Argon from one flow controller has to reach both ends of a precursor manifold. We need the pipe that shares it out, 20 a year.

Its two ends are welded to face-seal glands that point up, at (0, 0, 0) and (0, 444, 0); x is to the right, y to the rear, z up, in mm. The glands' tube is 6.35 outside and 4.55 inside, and the orbital weld head is 12.7 wide. A sheet-metal roof lies between z = 15.3 and 16.8, with a 24 mm hole over each gland. On it, screw heads reach z = 19.6.

The feed, a tube of the same size, comes in from the right along y = 306, z = 29.5. Its notched end is welded to the side of our pipe. A heated vapour riser in a 20 mm jacket stands at x = 0, y = 258 and goes up through the roof, so the straight way from end to end is blocked.

Flow is 200 sccm at most. The gas must stay clean, and the joints must be leak-tight.

The vapour riser stands on the straight line between the two ends, so the pipe goes round it. It rises through the roof, turns 50 mm to the left, runs to the rear, and comes back the same way. That passes the riser's jacket with 37 mm to spare.

I bend it from one length of 316L tube with four right-angle bends. Elbows would add eight welds to a line that has to be leak-tight. The bends have a 15 mm radius, so the 50 mm offset leaves 20 mm of straight tube between each pair for the bending tool to grip. At each end 14.5 mm stay straight, enough for the weld head.

The long run lies at z = 29.5, level with the feed, which therefore needs no bend in height. It also clears the screw heads by 6.7 mm. At y = 306 a 4 mm hole is drilled in the right side only. It is smaller than the feed's 4.55 mm bore, so the notched end covers it all round. The tube is electropolished before welding.

The part in build123d (millimetres):

```python
"""Carrier header."""

from build123d import *

RIGHT = (1, 0, 0)
BACK = (0, 1, 0)
ORIGIN, CUT = (0, 0, 0), Mode.SUBTRACT
ON_BASE = (Align.CENTER, Align.CENTER, Align.MIN)


def facing(point, way, across=None):
    """A place whose z axis points along way."""
    across = across or (BACK if abs(Vector(way).normalized().X) > 0.99 else RIGHT)
    return Plane(point, x_dir=across, z_dir=way).location


SKIN = 1.5
ROOF_Z = 880
SEAL_Z = 1140
RIM_T = 20
GAS_TUBE = 6.35
GAS_BORE = 4.55
GAS_BEND = 15
GASKET_T = 0.7
GLAND_L = 33
MALE_L = 43
FACE_JOINT = GASKET_T + GLAND_L
BUBBLER_Y = (152, 520)
BUBBLER_SPAN = 76
CARRIER_Y = (BUBBLER_Y[0] - BUBBLER_SPAN / 2, BUBBLER_Y[1] + BUBBLER_SPAN / 2)
MANIFOLD_Z = 764
MANIFOLD_H = 24
MFC_AXIS = 12.7
MFC_Z = ROOF_Z + SKIN + MFC_AXIS
FEED_Y = 420
RISER_FLANGE_T = 8
RISER_Z = (MANIFOLD_Z + MANIFOLD_H + MALE_L + FACE_JOINT, SEAL_Z - RIM_T - RISER_FLANGE_T)
HEADER_X, HEADER_L, HEADER_H, HEADER_BRANCH_D = -50, CARRIER_Y[1] - CARRIER_Y[0], MFC_Z - RISER_Z[0], 4
CARRIER_HEADER = [ORIGIN, (0, 0, HEADER_H), (HEADER_X, 0, HEADER_H), (HEADER_X, HEADER_L, HEADER_H), (0, HEADER_L, HEADER_H), (0, HEADER_L, 0)]
AT_HEADER_BRANCH = facing((HEADER_X, FEED_Y - CARRIER_Y[0], HEADER_H), RIGHT)


def boss(d, zs, *places, mode=Mode.ADD):
    """A cylinder between two heights, on the z axis of each place."""
    with Locations(*[(place if isinstance(place, Location) else Pos(*place)) * Pos(0, 0, min(zs)) for place in places or [ORIGIN]]):
        Cylinder(d / 2, abs(zs[1] - zs[0]), align=ON_BASE, mode=mode)


def bore(d, zs, *places):
    boss(d, zs, *places, mode=CUT)


def bent_tube(points):
    with BuildLine() as path:
        FilletPolyline(*points, radius=GAS_BEND)
    with BuildSketch(Plane(points[0], z_dir=Vector(points[1]) - Vector(points[0]))) as section:
        Circle(GAS_TUBE / 2)
        Circle(GAS_BORE / 2, mode=CUT)
    sweep(section.sketch, path.line)


with BuildPart() as header:
    bent_tube(CARRIER_HEADER)
    bore(HEADER_BRANCH_D, (0, GAS_TUBE), AT_HEADER_BRANCH)

result = header.part
```
